- Holds a small motor on top of a toy robot's gearbox, and ties that unit to the torso.
- Datum: the motor's mounting face, level with the gearbox's top; z up along the shaft's axis.
- Motor: 20.1 mm across, 15.1 mm over its two flats, 25 mm long, then terminals 3 mm high.
- Gearbox: round, 29.4 mm across. It takes 2.2 mm tapping screws at (11.3, 11.3) and (-11.3, -11.3).
- Torso frames: faces at x = ±15, each with a 7.8 mm hole at z = 15.4.
- A cross rod's face lies 15 mm from the axis on one side; another gearbox hangs 39.9 mm above the datum, and leads must pass under it.
- Two 1.4 mm wires leave at the top and must not be pulled off the motor.
- The unit's reaction torque is 67 Nmm. Children should see the motor.
- 50,000 a year.

Because the motor should be seen, the cap is moulded in clear polycarbonate, which also takes the load of its pegs.

Its pocket follows the motor's flats, so the motor can't spin. It starts 0.35 mm clear all round, and its draft brings that to about 0.1 mm at the far end, which steadies the motor. A ledge there stops the can, and a narrower 4 mm space beyond it holds the terminals. With 1.5 mm walls the cap is 30.5 mm high and leaves 9.4 mm for leads.

The flange is 29.4 mm square, 0.3 mm clear of frames and rod, with two screw holes. Two hollow pegs at z = 15.4, 7.88 mm across and 5 mm long, press into the frames and help to hold the unit against its reaction torque.

The wires leave through a 2.6 mm hole. Side by side they measure 2.8 mm, so it pinches them, and a bead of hot glue inside takes the pull.

The mould parts under the flange, and two slides form the pegs.

The model, in FreeCAD:

```python
"""Motor cap. The motor's mounting face, the brief's datum, lies at z = CAN_Z = 19.6 here."""

from math import cos, radians, sin, tan
import FreeCAD as App
import Part
from FreeCAD import Vector

GRID = 10
HALF = GRID / 2
PEG = 7.88
PEG_BORE = 5.4
RELIEF, OFF_CENTRE = 0.15, 0.4  # pins and pegs grip on three lands, and their wall springs between them: 10 to 40 N in or out
PEG_LONG = 5
LEAD_IN = 0.4
DRAFT = 0.6
KIT_DRAFT = 1
WALL = 1.5
PEG_LAND = 2.9
EASED = tan(radians(KIT_DRAFT))
SCREW_HOLE = 2.5
TORSO_X = 20
TWIN_HOLE = 2.6
UNIT_WIDE = 29.4
RING_Z = 10
PLANET_WIDE = 2.8
CARRIER = 1.5
STAGE = PLANET_WIDE + CARRIER + 0.3
PLATE_Z = RING_Z + STAGE + PLANET_WIDE + 0.2
CAN_Z = PLATE_Z + 2
CAN = 20.1
CAN_FLATS = 15.1
CAN_LONG = 25
UNIT_PEGS, UNIT_SCREWS = (15, 35), ((11.3, 11.3), (-11.3, -11.3))


def polar(radius, angle, about=(0, 0)):
    return about[0] + radius * cos(radians(angle)), about[1] + radius * sin(radians(angle))


def turned(*profile):
    """A solid of revolution about Z from (radius, z) corners."""
    corners = [Vector(r, 0, z) for r, z in profile]
    face = Part.Face(Part.makePolygon(corners + corners[:1]))
    return face.revolve(Vector(0, 0, 0), Vector(0, 0, 1), 360)


def shank(profile, across=PEG, draft=0):
    """A turned pin or peg of that diameter, cut down to three lands with a shallow relief between them."""
    top = max(z for r, z in profile)
    pin = turned(*profile)
    radius = across / 2 - RELIEF + OFF_CENTRE
    for angle in (0, 120, 240):
        x, y = polar(OFF_CENTRE, angle)
        relief = Part.makeCone(radius + (top + 1) * tan(radians(draft)), radius, top + 1, Vector(x, y, -1))
        pin = pin.common(relief)
    return pin


def peg():
    """A hollow peg, standing on z = 0, that grips a kit hole over nearly all its length."""
    r, bore = PEG / 2, PEG_BORE / 2
    return shank([(bore, 0), (r, 0), (r, PEG_LAND), (r - (PEG_LONG - LEAD_IN - PEG_LAND) * EASED, PEG_LONG - LEAD_IN),
                  (r - LEAD_IN, PEG_LONG), (bore + 0.1, PEG_LONG)],
                 draft=DRAFT)


def unit_pegs(z, root):
    """Two pegs for the torso frames, on bosses from x = root."""
    foot = root + HALF - TORSO_X
    boss = turned((PEG_BORE / 2, 0), (4.6, 0), (4.6, foot), (PEG_BORE / 2, foot))
    one = boss.fuse(peg()).removeSplitter()
    pegs = []
    for way in (1, -1):
        turn = App.Rotation(Vector(0, 0, 1), Vector(0, -way, 0), Vector(way, 0, 0), "ZXY")
        place = App.Placement(Vector(way * (TORSO_X - HALF), 0, z), turn)
        pegs.append(one.transformed(place.toMatrix()))
    return pegs


def can_pocket(grow, start, end):
    """The motor's flat-sided section, grown and drafted."""
    r, flat = CAN / 2 + grow, CAN_FLATS / 2 + grow
    lean = (end - start) * tan(radians(DRAFT))
    barrel = Part.makeCone(r, r - lean, end - start, Vector(0, 0, start))
    barrel.rotate(Vector(0, 0, 0), Vector(0, 0, 1), 90)  # the seam goes where the flats cut it away
    corners = [
        Vector(-CAN, -flat, start),
        Vector(-CAN, flat, start),
        Vector(-CAN, flat - lean, end),
        Vector(-CAN, lean - flat, end),
    ]
    flats = Part.Face(Part.makePolygon(corners + corners[:1])).extrude(Vector(2 * CAN, 0, 0))
    return barrel.common(flats)


top = CAN_Z + CAN_LONG
plate = Part.makeBox(UNIT_WIDE, UNIT_WIDE, WALL, Vector(-UNIT_WIDE / 2, -UNIT_WIDE / 2, CAN_Z))
upright = [e for e in plate.Edges if abs(e.tangentAt(e.FirstParameter).z) > 0.9]
plate = plate.makeFillet(2.7, upright)
for x, y in UNIT_SCREWS:
    plate = plate.cut(Part.makeCylinder(SCREW_HOLE / 2, WALL + 2, Vector(x, y, CAN_Z - 1)))

cap = plate.fuse(can_pocket(0.35 + WALL, CAN_Z, top + 4 + WALL))
for one in unit_pegs(UNIT_PEGS[1], 10.6):
    cap = cap.fuse(one)
cap = cap.cut(can_pocket(0.35, CAN_Z, top))
cap = cap.cut(can_pocket(-0.8, top, top + 4))
cap = cap.cut(Part.makeCylinder(TWIN_HOLE / 2, 4, Vector(0, 0, top + WALL)))

result = cap.removeSplitter()
Part.show(result)
```
